Two motor driver boards need a home between the robot's front posts, facing the rear hatch. The same part backs the battery, which stands just ahead of it. Heights are from the floor, x from the middle.

The posts' front faces are flush, with M4 threads at x ±60, heights 396 and 522. Between the posts there is 101 mm. Each board is 60 wide and 76 high, with M3 holes at x ±25 and 33 above and below its middle; the middles are at 396 and 478. Boards need 10 mm of air behind them. On the front, two foam pads, 46 × 24 mm, press on it at 371 and 437, with up to 75 N between them in a knock. A battery clamp shares the upper two screws and lies flat against the front. 30 a year.

Everything that it meets is flat, so it is one unfolded sheet of 5052, 1.9 mm thick, cut by laser. The alloy is soft enough for 12 mm standoffs to be pressed in, through eight 4.2 mm holes. Their length counts from the sheet's front face, so they leave 12 − 1.9 = 10.1 mm of air behind the boards. Standoffs 10 mm long would leave only 8.1 mm, 1.9 mm too little.

The lowest two holes set the plate's lower end. Standoffs of this size need 6 mm from their centres to the edge, or the edge bulges and they hold less. If the plate ended level with the lower board, at 358, the centres at 363 would have only 5 mm. So it runs down to 356, which gives them 7 mm, as at the sides.

A plate 64 mm wide carries the boards, which stand back between the posts. Two bars, 137 mm wide and 14 mm high, cross the posts' front faces at the screw heights. The upper one is plain, so that the battery clamp lies flat on it.

The foam pads load the lower bar most, with about 70 N, or 35 N at each post. From the post's inner edge to the plate is 18.5 mm, so the bar sees 35 × 18.5 / 8.4 = 77 MPa, under half the sheet's yield. As the plate runs down to 356, it also backs the lower pad, which ends at 359. Behind each board there is a 32 × 46 mm window; the lower one leaves the top 10 mm of that pad unbacked in its middle.

CAD program (FreeCAD, mm):

```python
"""Driver deck, drawn flat: y is the height from the floor, z = 0 the front face, and the boards are on the +z side."""

import FreeCAD as App
import Part
from FreeCAD import Vector


def corners(x, y):
    return [(x, y), (-x, y), (-x, -y), (x, -y)]


THIN_SHEET = 1.9
CLEAR = {2: 2.4, 2.5: 2.9, 3: 3.4, 4: 4.5, 5: 5.5, 6: 6.6}
CLINCH = {3: (4.2, 6.3, 1.5), 5: (6.4, 8.7, 2)}  # hole, body, height
POST = 19.05
POSTS = corners(60, 50)
POST_X = POSTS[0][0] + POST / 2
HIGH_SCREW_Z = 522
DRIVER_Z, DRIVER_BAR_Z, DRIVER_BAR = (396, 478), (396, HIGH_SCREW_Z), 14  # the motor drivers face the hatch
DRIVER_SIZE, DRIVER_HOLES = (76, 60), corners(33, 25)
DRIVER_STANDOFFS = [(v, z + u) for z in DRIVER_Z for u, v in DRIVER_HOLES]  # 12 long, from the front face
DRIVER_DECK_SCREWS = [(x, z) for z in DRIVER_BAR_Z for x, _ in POSTS[:2]]


def plate(width, height, y):
    """A sheet centred on (0, y)."""
    return Part.makeBox(width, height, THIN_SHEET, Vector(-width / 2, y - height / 2, 0))


def round_corners(shape, radius):
    return shape.makeFillet(radius, [e for e in shape.Edges if e.BoundBox.ZLength > THIN_SHEET / 2])


low, high = DRIVER_Z[0] - DRIVER_SIZE[0] / 2 - 2, DRIVER_BAR_Z[1]  # 2 below the board, so that the lowest standoffs are 7 from the edge
deck = plate(DRIVER_SIZE[1] + 4, high - low, (low + high) / 2)
deck = deck.multiFuse([plate(2 * POST_X - 2, DRIVER_BAR, z) for z in DRIVER_BAR_Z]).removeSplitter()
deck = round_corners(deck, 3)

cuts = [round_corners(plate(32, 46, z), 6) for z in DRIVER_Z]
for places, d in ((DRIVER_DECK_SCREWS, CLEAR[4]), (DRIVER_STANDOFFS, CLINCH[3][0])):
    for x, y in places:
        cuts.append(Part.makeCylinder(d / 2, THIN_SHEET, Vector(x, y, 0)))

result = deck.cut(cuts)
Part.show(result)
```
